A robot's body hangs on a square tube with a 16.05 mm bore, and this vertical shaft lets it turn 45° each way under a carriage. Take the tube's top as zero. Two M3 screws cross the tube from left to right at -10 and -30. Two flanged bearings, 15 x 24 x 5 mm, sit at 60.6 to 65.6 and at 106.2 to 111.2; the lower one is fixed to the shaft before assembly, and the upper slides over it. A gear with a 15.03 mm bore is held by a 4 mm pin at 76.1. A collar of the same bore, which rests on the upper bearing and ends at 129.2, is held by a 3 mm pin at 121.2. Both pins run front to back. The shaft must bear 220 N downward, and 50 N sideways from the front or back, 451 mm below zero. One a year, in plain view.

The sideways push decides the strength. It puts 50 x 515 / 45.6 = 564 N on the upper bearing, and so 18.4 N m at the gear's pin hole. There the 15 mm section keeps 181 mm³ of modulus, which gives 102 MPa. Stainless 303 yields at about 240 MPa, machines freely and needs no coating where people see it.

The lower journal is 15.01 mm, so its bearing is pressed on. Above it the shaft drops to 14.98 mm, and the upper bearing, gear and collar slide over without force through the balls. A 17.5 mm shoulder touches only the lower bearing's inner ring.

Below zero, a 15.9 mm plug 40 mm long fills the tube and backs its walls when the screws tighten; their holes are a close 3.1 mm. A 25 mm flange seats on the tube's end and carries four turned grooves. All diameters are turned between chuck and centre, then the shaft is cross-drilled.

CAD program (OpenSCAD, mm):

```openscad
// Turn shaft.

$fn = 96;
eps = 0.01;

STRIP = 12.7;
PLATE = 4.76;
EDGE = 0.4;
CLOSE_3 = 3.1;  // hole in which the screw also locates
PIN_D = 3;
TRACK_Z = 1890;
TREAD_D = 44;
AXLE_Z = TRACK_Z + TREAD_D / 2;
DECK_GAP = 4;
DECK_Z = AXLE_Z + STRIP / 2 + DECK_GAP;
DECK_TOP = DECK_Z + PLATE;
PILLAR_L = 40;
KEEPER_TOP = DECK_Z - PILLAR_L;
KEEPER_T = 3.04;

SERVO_HORN_TOP = 18.5;
EAR_T = 2.5;
TURN_BEARING = [15, 24, 5];
TURN_FLANGE = [26, 1.1];
JOURNAL = TURN_BEARING[0] + 0.01;
SLIDE_JOURNAL = TURN_BEARING[0] - 0.02;
END_FLOAT = 0.6;  // over the lower bearing's flange; the weight hangs on the upper one
GEAR_W = 13;
GEAR_HUB = [25, 10];
GEAR_Z = DECK_TOP + EAR_T - SERVO_HORN_TOP - GEAR_W;
GEAR_PIN_Z = GEAR_Z - GEAR_HUB[1] / 2;
CAP_Z = DECK_TOP + TURN_FLANGE[1];
CAP_H = 18;
CAP_PIN = 10;
NOSE_D = 17.5;
STOP_PIN_D = 4;
SPINE_TOP = 1817;
PLUG_D = 15.9;
PLUG_L = 40;
PLUG_BOLTS = [10, 30];
COLLAR_D = 25;
COLLAR_L = 31;
COLLAR_RINGS = [4, 11, 18, 25];
RING_W = 2;
NECK_D = 20;
SHAFT_SEAT = KEEPER_TOP - KEEPER_T - TURN_FLANGE[1] - END_FLOAT - SPINE_TOP;
SHAFT_END = CAP_Z + CAP_H - SPINE_TOP;

RING_DEPTH = 2;
JOURNAL_TOP = SHAFT_SEAT + TURN_BEARING[2];
PLUG_STEPS = [
    [PLUG_D / 2 - 1, -PLUG_L],
    [PLUG_D / 2, 1 - PLUG_L],
    [PLUG_D / 2, 0]
];
SHAFT_STEPS = [
    [COLLAR_D / 2, 0],
    [COLLAR_D / 2, COLLAR_L],
    [NECK_D / 2, COLLAR_L],
    [NECK_D / 2, SHAFT_SEAT - 1.5],
    [NOSE_D / 2, SHAFT_SEAT - 1.5],
    [NOSE_D / 2, SHAFT_SEAT],
    [JOURNAL / 2, SHAFT_SEAT],
    [JOURNAL / 2, JOURNAL_TOP],
    [SLIDE_JOURNAL / 2, JOURNAL_TOP + 1],
    [SLIDE_JOURNAL / 2, SHAFT_END - EDGE],
    [SLIDE_JOURNAL / 2 - EDGE, SHAFT_END]
];

// The half section of the shaft, as (radius, z).
module half_section() {
    difference() {
        polygon(concat([[0, -PLUG_L]], PLUG_STEPS, SHAFT_STEPS, [[0, SHAFT_END]]));
        for (z = COLLAR_RINGS)
            translate([COLLAR_D / 2 - RING_DEPTH, z])
                square([2 * RING_DEPTH, RING_W]);
    }
}

// A hole right through the shaft, along z before it is turned.
module cross_hole(d) {
    cylinder(d = d, h = COLLAR_D + 2 * eps, center = true);
}

module shaft() {
    difference() {
        rotate_extrude() half_section();

        for (z = PLUG_BOLTS)
            translate([0, 0, -z]) rotate([0, 90, 0]) cross_hole(CLOSE_3);
        translate([0, 0, GEAR_PIN_Z - SPINE_TOP]) rotate([90, 0, 0]) cross_hole(STOP_PIN_D);
        translate([0, 0, CAP_Z + CAP_PIN - SPINE_TOP]) rotate([90, 0, 0]) cross_hole(PIN_D);
    }
}

shaft();
```
